This hidden piece anchors a kettle's handle to its belly, a sphere of 95 mm outside radius in 0.9 mm sheet. It is welded on and then enamelled with the belly, 0.18 mm a face, and the wall must flex as little as possible or the enamel cracks. A cover sits on it: 25 by 35 mm inside, the short way running up the wall, with 3 mm inner edges and a flat underside 11 mm above the belly. An M5 screw through the centre clamps the cover and ends 1 mm above the belly. Its square nut, 8 mm wide and 4 mm high, goes in after firing and can't be held with a tool. The handle brings 43 N and a moment of 4.1 N·m in the plane that runs up the wall. Yearly quantity is 30,000.

The moment runs up the wall, so I set two walls in that plane, 24 mm long, joined by a flat top. The shape is a saddle pressed from 2 mm DC04EK, which welds to the belly and goes through the furnace with it.

Its feet follow the 95 mm sphere and spread the load over 24 by 34 mm. That footprint also fills the cover to 0.5 mm a side, or 0.3 mm once enamelled, and keys it against turning by more than about 3°.

The top is flat for 9 mm either side of the screw. The screw therefore needs 4100 / 9 = 455 N to keep the cover from rocking, and up to 43 N more against the handle's pull: 500 N in all. The top's ends are cut back at 45° to clear the cover's rounded edge.

The channel is 10 mm wide inside and open at its ends. The nut slides in, and can't turn, since it is 11.3 mm over its corners. The screw hole is 6 mm, to leave room for enamel.

CAD program (FreeCAD, mm):

```python
"""Handle bracket. A saddle whose top bears under the cover and whose feet lie on the belly; the nut slides in at its open end.
The origin is the belly's centre: z runs out along the screw, and x down the wall."""

import FreeCAD as App
import Part
from FreeCAD import Vector

belly_r = 95
cover_t, cover_size, cover_corner, cover_h = 1.5, (28, 38), 13.5, 12.5
cover_edge = 4.5
cover_z = belly_r + cover_h
saddle_t, saddle_bend, saddle_span, saddle_play = 2, 1, 14, 0.5  # its walls stand in the plane of the handle's moment
saddle_w, saddle_l = (size - 2 * (cover_t + saddle_play) for size in cover_size)  # fills the cover, and keys it
saddle_corner, saddle_z = cover_corner - cover_t - saddle_play, cover_z - cover_t
saddle_hole_d = 6  # leaves room for the enamel


def rounded_block(width, length, corner, height):
    block = Part.makeBox(width, length, height, Vector(-width / 2, -length / 2, 0))
    uprights = [e for e in block.Edges if abs(e.tangentAt(e.FirstParameter).z) > 0.9]
    return block.makeFillet(corner, uprights)


def hat(size, corner, top, edge, brim_r, flare, inset):
    """A rounded boss that flares out on to a ball: the outside of a pressing, or so far in."""
    ball_r = brim_r - inset
    boss = rounded_block(size[0] - 2 * inset, size[1] - 2 * inset, corner - inset, top - inset)
    top_face = max(boss.Faces, key=lambda f: f.CenterOfMass.z)
    boss = boss.makeFillet(edge - inset, top_face.Edges)
    # poles along x, clear of the boss
    ball = Part.makeSphere(ball_r).rotated(Vector(0, 0, 0), Vector(0, 1, 0), 90)
    body = boss.fuse(ball)
    # the seam where the boss meets the ball
    seam = [
        e for e in body.Edges
        if not e.Degenerated and not isinstance(e.Curve, Part.Line) and ball_r / 2 < e.CenterOfMass.z < ball_r
    ]
    return body.makeFillet(flare + inset, seam)


def saddle_form(inset=0):
    return hat((3 * saddle_w, saddle_span), saddle_span / 2 - saddle_bend, saddle_z, saddle_bend + saddle_t, belly_r + saddle_t, saddle_bend, inset)


inside_r = cover_edge - cover_t
side = [(saddle_w / 2, 0), (saddle_w / 2, saddle_z - inside_r), (saddle_w / 2 - inside_r, saddle_z)]
# narrow under the cover's rounded edge
outline = side + [(-x, z) for x, z in reversed(side)]
points = [Vector(x, -saddle_l, z) for x, z in outline + outline[:1]]
profile = Part.Face(Part.makePolygon(points)).extrude(Vector(0, 2 * saddle_l, 0))

saddle = (
    saddle_form()
    .cut(saddle_form(saddle_t))
    .common(rounded_block(saddle_w, saddle_l, saddle_corner, cover_z))
    .common(profile)
    .cut(Part.makeCylinder(saddle_hole_d / 2, cover_z))
    .removeSplitter()
)

result = saddle
Part.show(result)
```
